A pump motor runs under water in a sealed pod; this is the pod's body. Lengths run forward from its aft sealing face. It holds a 60 x 50 mm stator from 21 to 71 mm and sheds 240 W to the water. Caps close it at 0 and 122 mm, with O-rings on 56 and 60 mm bores, 68 mm outside diameter, and four radial M3 screws each, 4 mm in, at 55°, 125°, 225° and 315°. It carries a nozzle with an 83.4 mm bore, entering from 30 mm behind the face, by M3 screws at -24.5 mm and 30°, 150° and 270°. Underneath, it also holds a housing of 44.9 mm inner radius at -12 mm, widening by 1.35°, where M4 screws enter at 270°, 14 and 33 mm ahead. A zinc anode needs an M4 thread. Thrust 160 N, torque 3.2 N m, salt water, 600 a year.

The nozzle is screwed on at three angles, and the housing at one of the same three, so a tube with three fins does everything in one piece. That is a constant section: I extrude it in 6063, and 600 a year pay for the die. The fins also spread the heat.

The fins are 8 mm thick. Turning gives them the housing's taper, and the lowest seats in it with 0.2 mm of play. Behind the sealing face they run on as three prongs, 30 mm long, whose last 12 mm are turned to 41.6 mm radius for the nozzle to slide over. Further forward they slope down to low ribs.

Inside, the stator's seat is 60.04 mm for a bonded fit, against a shoulder, with 4 mm of wall round it. Both ends are bored 1.4 mm wider for 6.4 mm, so the O-rings pass the screw holes without being cut.

The fins' M4 threads, two below and one for the anode, are blind and leave at least 4 mm to the bore, so no screw opens a leak.

CAD program (build123d, mm):

```python
"""Pod barrel. z runs forward and y up; the aft sealing face is at z = 108. In the names below, the housing is the duct, and its round underside the belly."""

import math
from build123d import *

PITCH = {3: 0.5, 4: 0.7, 5: 0.8, 8: 1.25, 16: 1.5}  # ISO metric threads
CLEAR = {3: 3.4, 4: 4.5, 5: 5.5, 16: 16.5}  # clearance holes
BELLY_LESS = 17
DUCT_R = 62.6
DUCT_TAPER = 1.35
DUCT_WALL = 3
FIN_SCREW_Z = (122, 141)
SEAT_PLAY = 0.2  # of the fins in the duct's taper
POD_D, FIN_T, FIN_TIP, FIN_ROOT, FIN_THREAD, FIN_ANGLES = 68, 8, 47, 2, 9, (30, 150, 270)
PRONG_Z, POD_AFT, FIN_END, RAMP_END, POD_FRONT = 78, 108, 150, 180, 230
PRONG_R, PRONG_PILOT, NOZZLE_SCREW_Z = 41.6, 12, 83.5  # the nozzle is pushed over the fins' prongs
TAIL_BORE = 56
STATOR_D = 60
STATOR_Z = 129
CAP_SCREW_IN = 4
CAP_ANGLES = (55, 125, 225, 315)
MOUTH_STEP, MOUTH_L, MOUTH_RAMP = 0.7, 6.4, 1.6  # the barrel's ends are bored wider, so that the O-rings pass the screw holes unhurt
NOZZLE_WALL = 2.5


def turned(*profile):
    """A solid turned about Z from (radius, z) corners."""
    with BuildPart() as solid:
        with BuildSketch(Plane.XZ):
            Polygon(*profile, align=None)
        revolve(axis=Axis.Z)
    return solid.part


def drill_depth(d, deep):
    """How deep the core hole under a thread of that length is drilled."""
    return deep + 1.5 * PITCH[d] + 0.2


def tapped(d, deep):
    """The room of a blind tapped hole, down from z = 0."""
    core, floor = (d - PITCH[d]) / 2, -drill_depth(d, deep)
    return turned((0, 1), (d / 2, 1), (d / 2, -deep), (core, -deep), (core, floor), (0, floor - 0.6 * core))


def radial(angle, z, radius, lean=0.0):
    """A place on a round wall, looking outward; lean: the wall's taper."""
    return Rot(0, 0, angle) * Pos(radius, 0, z) * Rot(0, 90 + lean, 0)


def duct_r(z):
    return DUCT_R + z * math.tan(math.radians(DUCT_TAPER))


def fin_r(z):
    """What seats in the belly's taper."""
    return duct_r(z) - BELLY_LESS - DUCT_WALL - SEAT_PLAY


def on_belly(angle, z):
    return radial(angle, z, duct_r(z) - BELLY_LESS, DUCT_TAPER)


FIN_SCREWS = [on_belly(FIN_ANGLES[-1], z) for z in FIN_SCREW_Z]  # they hold the housing
UNDER_DUCT = Pos(0, 0, -DUCT_WALL - SEAT_PLAY)
TAIL_SCREWS, NOSE_SCREWS = ([radial(a, z, POD_D / 2) for a in CAP_ANGLES] for z in (POD_AFT + CAP_SCREW_IN, POD_FRONT - CAP_SCREW_IN))
ANODE = on_belly(FIN_ANGLES[0], sum(FIN_SCREW_Z) / 2) * UNDER_DUCT  # on a bare spot of a fin's tip


def pod_section():
    """The extrusion: a tube with three fins, which carry the nozzle and cool the motor."""
    with BuildSketch() as section:
        Circle(POD_D / 2)
        for angle in FIN_ANGLES:
            Rectangle(FIN_TIP, FIN_T, rotation=angle, align=(Align.MIN, Align.CENTER))
        fillet([v for v in section.vertices() if math.hypot(v.X, v.Y) < POD_D / 2 + 1], FIN_ROOT)
    return section.sketch


FIN_LAND = POD_D / 2 + FIN_ROOT + 0.5
TAIL_MOUTH, NOSE_MOUTH, STATOR_SEAT = TAIL_BORE / 2 + MOUTH_STEP, STATOR_D / 2 + MOUTH_STEP, STATOR_D / 2 + 0.02
TAIL_STEP, NOSE_STEP = POD_AFT + MOUTH_L, POD_FRONT - MOUTH_L
FIN_AFT = PRONG_Z + PRONG_PILOT + 6
POD_OUTSIDE = [(PRONG_R - 0.3, PRONG_Z), (PRONG_R, PRONG_Z + 0.5), (PRONG_R, PRONG_Z + PRONG_PILOT), (fin_r(FIN_AFT), FIN_AFT), (fin_r(FIN_END), FIN_END), (FIN_LAND, RAMP_END), (FIN_LAND, POD_FRONT)]
POD_PRONGS = [(FIN_LAND + 0.5, PRONG_Z), (FIN_LAND, PRONG_Z + 0.5), (FIN_LAND, POD_AFT), (TAIL_MOUTH + 0.5, POD_AFT), (TAIL_MOUTH, POD_AFT + 1), (TAIL_MOUTH, TAIL_STEP), (TAIL_BORE / 2, TAIL_STEP + MOUTH_RAMP)]
POD_BORE = [(NOSE_MOUTH + 0.5, POD_FRONT), (NOSE_MOUTH, POD_FRONT - 1), (NOSE_MOUTH, NOSE_STEP), (STATOR_SEAT, NOSE_STEP - MOUTH_RAMP), (STATOR_SEAT, STATOR_Z), (TAIL_BORE / 2, STATOR_Z)]
SLEEVE_R = PRONG_R + 0.1
NOZZLE_SCREWS = [radial(a, NOZZLE_SCREW_Z, SLEEVE_R + NOZZLE_WALL - 0.15) for a in FIN_ANGLES]

section, blank, hole = pod_section(), turned(*POD_OUTSIDE, *POD_BORE, *POD_PRONGS[::-1]), tapped(4, FIN_THREAD)
with BuildPart() as barrel:
    extrude(section, amount=POD_FRONT)
    add(blank, mode=Mode.INTERSECT)
    with Locations(*[place * UNDER_DUCT for place in FIN_SCREWS], ANODE):
        add(hole, mode=Mode.SUBTRACT)
    with Locations(*TAIL_SCREWS, *NOSE_SCREWS):
        Hole(CLEAR[3] / 2, 8)
    with Locations(*NOZZLE_SCREWS):
        Hole(3 / 2, 10)

result = barrel.part
```
